This inner half of a small robot car's gearbox carries the motor and two gear pins; 200,000 a year, used indoors. With x from the wheel axis and z from the chassis face, it meets the other half at z = 6.8 (outline x −10.7 to 31.4, 22.9 wide; 1.55 mm sockets at x 5.2, y ±9.7), takes M3 bolts at x −8.1, y ±8.8 and 2 mm case screws at x 20.2, y ±8.4, reaching z 11.9, and seats at z 17.7, x 22.5, a motor of 20.1 mm with flats 15.1 apart facing x (others reach 20.4 × 15.4), its nose 6.15 and pinion 6.1 mm. A fixed 2 mm pin at x 11.25 ends at z 13.5, beyond an 18.4 mm gear backed at z 12; a turning one at x 0 ends at z 12.4, beyond a gear backed at z 10.2, with 7 N sideways and drop blows endways; a strap pulls 15 N on 2 mm screws at x 22.5 ± 12.25, z 18.9, reaching down to z 14.7.

The housing must place a motor and two pins accurately, and take motors of varying size. It is injection moulded in ABS, with 1.2 mm walls round the gears, a motor sleeve that thins from 1.1 mm at the seat to 0.9 mm at its mouth, and every hole along the opening direction, so that the mould needs no side core. One strip of wall leans the other way for this: the strap boss at x 34.75 overhangs the box's end, and the steel under it must draw out downward, where a wall that leans in by 0.5° like the rest would be an undercut of 0.06 mm. Under the boss's rib the end wall therefore leans out by 0.5° from the seam up, which makes it 0.12 mm thicker at the top. The strip narrows from 4.6 mm at the seam to the rib's 3.4 mm, so that the mould's halves shut on a 5° slope there and don't rub.

The motor's pocket measures 20.4 × 15.4 mm at the seat and opens by 0.2 mm toward its mouth. Six crush ribs take up the play of a 20.1 mm can, and the flats stop it turning. A 6.25 mm hole centres the nose and lets the pinion through.

The fixed pin is pressed into a 1.98 mm socket. This ends only 0.1 mm below the box's top plane, but a strap boss stands over it and closes it. The turning pin has a 2.08 mm bearing in a 4.4 mm boss, cut back 0.25 mm clear of the neighbouring gear's teeth. Five roof ribs, 1 mm wide and 1.5 mm deep, spread endways blows to the walls. Two 1.4 mm pegs align the halves.

CAD program (CadQuery, mm):

```python
"""Motor housing."""

import cadquery as cq
from math import radians, tan

DRAFT = 0.5
SLOPE = tan(radians(DRAFT))
PIN_SLOPE = tan(radians(0.75))  # on core pins
SHUT_SLOPE = tan(radians(5))  # where the mould's halves shut on each other beside a wall
LEAD_IN, SMALL_LEAD_IN = 0.3, 0.2
ROOT_R = 0.4
MODULE = 0.5


class Teeth:
    def __init__(self, count, module, shift, addendum, dedendum):  # shift, addendum and dedendum in modules
        self.count, self.module, self.shift = count, module, shift
        self.addendum, self.dedendum = addendum, dedendum


MOTOR_PINION, FIRST_WHEEL = Teeth(10, MODULE, 0.35, 0.75, 1.45), Teeth(35, MODULE, -0.35, 1.2, 1.1)  # the pinion's tips pass the hole for the motor's nose
CENTRES = MODULE * (MOTOR_PINION.count + FIRST_WHEEL.count) / 2
MIDDLE_X, MOTOR_X = CENTRES, 2 * CENTRES
BOX_W, BOX_H = 22.9, 13.6
BOX_X0, BOX_X1 = -10.7, 31.4
SEAM = BOX_H / 2
WALL = 1.2
CEILING = BOX_H - WALL
FAR_CORNER_R, NEAR_CORNER_R, EDGE_R, INNER_R = 2.6, 2.2, 0.8, 0.5
MOUNT_D, MOUNT_PITCH, MOUNT_BOSS_D = 3.2, 17.6, 5.2  # two M3 chassis bolts at the 17.6 pitch of TT gear motors
MOUNTS = [(BOX_X0 + FAR_CORNER_R, side * MOUNT_PITCH / 2) for side in (1, -1)]
PEG_D = 1.4
PEG_L = 2
PEG_X = 5.2
PEG_Y = 9.7
PEG_RIB_W = 1.6
PEGS = [(PEG_X, side * PEG_Y) for side in (1, -1)]
CASE_SCREW_X, CASE_SCREW_Y, SCREW_BOSS_D = 20.2, 8.4, 4.2
CASE_SCREWS = [(CASE_SCREW_X, side * CASE_SCREW_Y) for side in (1, -1)]
SHORT_SCREW_L = 6
PILOT_D, CLEAR_D, TIP_ROOM = 1.6, 2.3, 0.5
PIN_D = 2
PIN_GRIP = 0.02  # the middle pin is pressed into the motor housing, as far as its socket's floor
PIN_PLAY = 0.08  # in the gears' bores, and in the output pin's bearing
MIDDLE_PIN_TOP, OUTPUT_PIN_TOP = 13.5, 12.4
PIN_BOSS_D, TIP_CLEAR = 4.4, 0.25  # the output pin's boss is relieved, clear of the first gear's teeth
MIDDLE_PLAY, END_PLAY = 0.1, 0.15  # at each thrust face on the middle axis and on the output axis
FIRST_W = 1.2
FIRST_GAP = 0.6
FIRST_Z = 12
SECOND_Z = FIRST_Z - FIRST_W - FIRST_GAP
PIVOT_PLAY = 0.1  # a push on the wheel seats the pin's end in its bearing, and leaves the second gear free
ROOF_RIB_W, ROOF_RIB_H, ROOF_RIB_ANGLES = 1, 1.5, (75, 125, 180, 235, 285)  # carry that push to the walls
CAN_D = 20.1
CAN_FLATS = 15.1
CAN_CORNER_R = 1.2
NOSE_D = 6.15
SLEEVE_TOP = 29.2
SEAT_Z = 17.7
SLEEVE_D, SLEEVE_FLATS, SLEEVE_CORNER_R, SLEEVE_EDGE_R = 22.7, 17.7, 2.3, 0.4
POCKET_D, POCKET_FLATS = 20.4, 15.4  # the largest can of the 130 frame
CAN_RIB_R, CAN_RIB_L, CAN_RIB_POINT, CAN_RIB_Y, CAN_GRIP = 0.4, 7, 2, 4, 0.1  # six crush ribs in the pocket take up the can's play
MOTOR_PLAY = 0.1
STRAP_PITCH, STRAP_BOSS_D, STRAP_BOSS_TOP, STRAP_RIB_W = 24.5, 3.9, 18.9, 3.4
STRAP_SCREWS = [(MOTOR_X + side * STRAP_PITCH / 2, 0) for side in (-1, 1)]
EAR_SEAT_Z = 1.8


def flatted(diameter, flats, corner):
    """A circle with two flats that face along x."""
    return (
        cq.Sketch()
        .circle(diameter / 2)
        .rect(flats, diameter + 1, mode="i")
        .vertices()
        .fillet(corner)
        .reset()
    )


def tip_radius(teeth):
    return teeth.module * (teeth.count / 2 + teeth.shift + teeth.addendum)


def bore(diameter, depth, lead=LEAD_IN, slope=0):
    """A cutter for a hole that runs down from z = 0, with a lead-in at its mouth; slope narrows it toward its floor."""
    return (
        cq.Workplane("XZ")
        .polyline([
            (0, 0),
            (diameter / 2 + lead, 0),
            (diameter / 2 - lead * slope, -lead),
            (diameter / 2 - depth * slope, -depth),
            (0, -depth),
        ])
        .close()
        .revolve(360, (0, 0, 0), (0, 1, 0))
    )


def from_below(cutter):
    """The cutter turned over, for features that are entered from underneath."""
    return cutter.rotate((0, 0, 0), (1, 0, 0), 180)


def drafted(outline, height):
    """The outline raised from z = 0, its sides leaning in by the mould's draft."""
    return cq.Workplane("XY").placeSketch(outline).extrude(height, taper=DRAFT)


def box_outline():
    return (
        cq.Sketch()
        .push([((BOX_X0 + BOX_X1) / 2, 0)])
        .rect(BOX_X1 - BOX_X0, BOX_W)
        .reset()
        .vertices("<X")
        .fillet(FAR_CORNER_R)
        .reset()
        .vertices(">X")
        .fillet(NEAR_CORNER_R)
        .reset()
    )


def gear_room(peg_boss_d):
    """The inside of a housing half, from the seam at z = 0 up to its floor."""
    outline = (
        cq.Sketch()
        .push([((BOX_X0 + BOX_X1) / 2, 0)])
        .rect(BOX_X1 - BOX_X0 - 2 * WALL, BOX_W - 2 * WALL)
        .reset()
        .push(MOUNTS)
        .circle(MOUNT_BOSS_D / 2, mode="s")
        .reset()
        # Round bosses, each run out into its side wall
        .push([(x, 1.5 * y) for x, y in PEGS])
        .slot(PEG_Y, peg_boss_d, 90, mode="s")
        .reset()
        .push([(x, 1.5 * y) for x, y in CASE_SCREWS])
        .slot(CASE_SCREW_Y, SCREW_BOSS_D, 90, mode="s")
        .reset()
        .clean()
        .vertices("<Y or >Y or <X")
        .fillet(INNER_R)
        .reset()
    )
    return drafted(outline, SEAM - WALL).faces(">Z").edges().fillet(ROOT_R)


half = BOX_H - SEAM
mouth = 2 * (SLEEVE_TOP - SEAT_Z) * SLOPE
housing = drafted(box_outline(), half).faces(">Z").edges().fillet(EDGE_R).translate((0, 0, SEAM))

# Sleeve, and a ribbed boss on each of its flats for the strap
sleeve = (
    drafted(flatted(SLEEVE_D, SLEEVE_FLATS, SLEEVE_CORNER_R), SLEEVE_TOP - CEILING)
    .faces(">Z")
    .edges()
    .fillet(SLEEVE_EDGE_R)
)
housing = housing.union(sleeve.translate((MOTOR_X, 0, CEILING)))
strap_rib = (
    cq.Workplane("XY", origin=(MOTOR_X, 0, BOX_H))
    .rect(STRAP_PITCH, STRAP_RIB_W)
    .extrude(STRAP_BOSS_TOP - BOX_H, taper=DRAFT)
)
strap_bosses = (
    cq.Workplane("XY", origin=(0, 0, BOX_H))
    .pushPoints(STRAP_SCREWS)
    .circle(STRAP_BOSS_D / 2)
    .extrude(STRAP_BOSS_TOP - BOX_H, taper=DRAFT)
    .union(strap_rib)
)
housing = housing.union(strap_bosses)

# Under the rib of the overhanging boss the end wall leans out, so that the steel there draws out downward
lean = (
    cq.Workplane("XY", origin=(BOX_X1 - WALL / 4, 0, SEAM))
    .rect(WALL / 2, STRAP_RIB_W + 2 * half * SHUT_SLOPE)
    .workplane(offset=half)
    .center(half * SLOPE, 0)
    .rect(WALL / 2, STRAP_RIB_W)
    .loft(ruled=True)
)
housing = housing.union(lean)
strap_pilot = bore(PILOT_D, SHORT_SCREW_L - EAR_SEAT_Z + TIP_ROOM, lead=SMALL_LEAD_IN, slope=PIN_SLOPE)
for x, y in STRAP_SCREWS:
    housing = housing.cut(strap_pilot.translate((x, y, STRAP_BOSS_TOP)))

# The motor's pocket keys it by its flats; the hole in the seat centres its nose
pocket = drafted(flatted(POCKET_D + mouth, POCKET_FLATS + mouth, CAN_CORNER_R), SLEEVE_TOP - SEAT_Z)
housing = housing.cut(from_below(pocket).translate((MOTOR_X, 0, SLEEVE_TOP)))
pocket_rim = housing.faces(">Z").val().innerWires()[0].Edges()
housing = housing.newObject(pocket_rim).chamfer(SMALL_LEAD_IN)
housing = housing.cut(bore(NOSE_D + MOTOR_PLAY, 2 * WALL).translate((MOTOR_X, 0, SEAT_Z)))

# Crush ribs with pointed ends: two on each flat, one on each round side
rib_x, rib_y = ((size - CAN_GRIP) / 2 + CAN_RIB_R for size in (CAN_FLATS, CAN_D))
rib_top_r = CAN_RIB_R - CAN_RIB_L * SLOPE
can_rib = (
    cq.Workplane("XZ")
    .polyline([(0, 0), (CAN_RIB_R, 0), (rib_top_r, CAN_RIB_L), (0, CAN_RIB_L + CAN_RIB_POINT)])
    .close()
    .revolve(360, (0, 0, 0), (0, 1, 0))
)
for x, y in [(u * rib_x, v * CAN_RIB_Y) for u in (1, -1) for v in (1, -1)] + [(0, rib_y), (0, -rib_y)]:
    housing = housing.union(can_rib.translate((MOTOR_X + x, y, SEAT_Z)))

# Gear room, cored up to the motor's seat
housing = housing.cut(gear_room(PEG_RIB_W).translate((0, 0, SEAM)))
screw_bosses = (
    cq.Workplane("XY")
    .pushPoints([(x, 1.5 * y) for x, y in CASE_SCREWS])
    .slot2D(CASE_SCREW_Y + SCREW_BOSS_D + ROOT_R, SCREW_BOSS_D + ROOT_R, 90)
    .extrude(SEAT_Z - CEILING, taper=-DRAFT)
)
pinion_room = (
    drafted(flatted(CAN_D, CAN_FLATS - 2 * MOTOR_PLAY, CAN_CORNER_R), SEAT_Z - CEILING)
    .translate((MOTOR_X, 0, 0))
    .cut(screw_bosses)
)
housing = housing.cut(pinion_room.translate((0, 0, CEILING - WALL)))

# Boss that holds the middle pin and sets the first gear's height
middle_z = FIRST_Z + MIDDLE_PLAY
middle_boss = (
    cq.Workplane("XY", origin=(MIDDLE_X, 0, middle_z))
    .circle(PIN_BOSS_D / 2)
    .extrude(CEILING - middle_z)
)
middle_socket = from_below(bore(PIN_D - PIN_GRIP, MIDDLE_PIN_TOP - middle_z, lead=SMALL_LEAD_IN))
housing = housing.union(middle_boss).cut(middle_socket.translate((MIDDLE_X, 0, middle_z)))

# Ribbed boss in which the output pin runs; it sets the second gear's height
rib_limit = cq.Workplane("XY").box(
    -2 * BOX_X0 - WALL, BOX_W - WALL, ROOF_RIB_H, centered=(True, True, False)
)
for angle in ROOF_RIB_ANGLES:
    roof_rib = (
        cq.Workplane("XY")
        .box(BOX_W, ROOF_RIB_W, ROOF_RIB_H, centered=(False, True, False))
        .rotate((0, 0, 0), (0, 0, 1), angle)
        .intersect(rib_limit)
    )
    housing = housing.union(roof_rib.translate((0, 0, CEILING - ROOF_RIB_H)))
output_z = SECOND_Z + END_PLAY
wheel_room = (
    cq.Workplane("XY", origin=(MIDDLE_X, 0, output_z))
    .circle(tip_radius(FIRST_WHEEL) + TIP_CLEAR)
    .extrude(CEILING - output_z)
)
output_boss = (
    cq.Workplane("XY", origin=(0, 0, output_z))
    .circle(PIN_BOSS_D / 2)
    .extrude(CEILING - output_z)
    .cut(wheel_room)
)
output_bearing = from_below(bore(PIN_D + PIN_PLAY, OUTPUT_PIN_TOP + PIVOT_PLAY - output_z, lead=SMALL_LEAD_IN))
housing = housing.union(output_boss).cut(output_bearing.translate((0, 0, output_z)))

mount_holes = (
    cq.Workplane("XY", origin=(0, 0, SEAM))
    .pushPoints(MOUNTS)
    .circle(MOUNT_D / 2 + half * SLOPE)
    .extrude(half, taper=DRAFT)
)
pegs = (
    cq.Workplane("XY", origin=(0, 0, SEAM - PEG_L))
    .pushPoints(PEGS)
    .circle(PEG_D / 2)
    .extrude(PEG_L)
    .faces("<Z")
    .edges()
    .chamfer(LEAD_IN)
)
housing = housing.cut(mount_holes).union(pegs)

# Pilot holes of the case screws, cored from both ends
case_pilot = from_below(bore(PILOT_D, CEILING - SEAM, slope=PIN_SLOPE))
case_clearance = bore(CLEAR_D, SEAT_Z - CEILING, lead=SMALL_LEAD_IN, slope=PIN_SLOPE)
for x, y in CASE_SCREWS:
    housing = housing.cut(case_pilot.translate((x, y, SEAM)))
    housing = housing.cut(case_clearance.translate((x, y, SEAT_Z)))

result = housing
```
